Gas from a process chamber diffuses through a port into an ionization gauge. An earthed, open screen is wanted across that port, to separate the field of the live electrodes from the chamber and keep loose pieces out.

Depths are measured from the flange's seal face:

- **Seat:** a round step in the stainless flange, 21.2 mm in diameter, with its floor at 2.9 mm. The gas bore below it is 18.4 mm.
- **Front limit:** nothing may stand above the recess floor at 2.5 mm.
- **Behind:** electrode posts at up to 237 V end at 5.5 mm.
- **Openings:** at least half of the bore's area open, and no piece 2 mm across may pass.
- **Yearly need:** 3,000.
- **Loads:** equal pressure on both sides; knocks of 50 g in any direction.
- **Environment:** high vacuum, bakes at 200 °C, traces of chlorine and fluorine compounds. The screen must have a sure electrical contact with the flange.

This is a flat disc that leaves just over half of the bore open. I cut it by laser from 0.3 mm foil of 304L, the metal to suit a stainless flange: spot welds hold it and earth it. At 3,000 a year the laser saves a blanking die.

The disc is 21 mm across, so it drops into the step with 0.2 mm of play and rests on a rim 1.3 mm wide. Its face lies 0.1 mm below the recess floor.

The 61 holes are hexagons, 1.6 mm across flats at 2 mm pitch. Their flats face each other, so every web is 0.4 mm wide, a little more than the foil's thickness. Round holes of the same width would give a tenth less opening. The open area is 61 x 2.22 = 135 mm², or 51% of the bore's 266 mm².

All holes stay inside the bore, which leaves the rim solid for welding. The disc weighs 0.5 g, so a 50 g knock loads it with 0.25 N.

The part in CadQuery (millimetres):

```python
"""Port screen. Its back rests on the seat's floor at z = 0, 2.9 mm below the flange's seal face; z points out to the chamber."""

from math import hypot, sqrt
import cadquery as cq

END_BORE = 18.4
FOIL = 0.3
SCREEN_D, MESH_PITCH, MESH_HOLE = 21, 2, 1.6

mesh = [
    (i * sqrt(3) / 2 * MESH_PITCH, (j + i % 2 / 2) * MESH_PITCH)
    for i in range(-4, 5)
    for j in range(-4, 5)
]
screen = (
    cq.Workplane("XY")
    .circle(SCREEN_D / 2)
    .pushPoints([p for p in mesh if hypot(*p) < (END_BORE - MESH_PITCH) / 2])
    .polygon(6, MESH_HOLE * 2 / sqrt(3))
    .extrude(FOIL)
)

result = screen
```
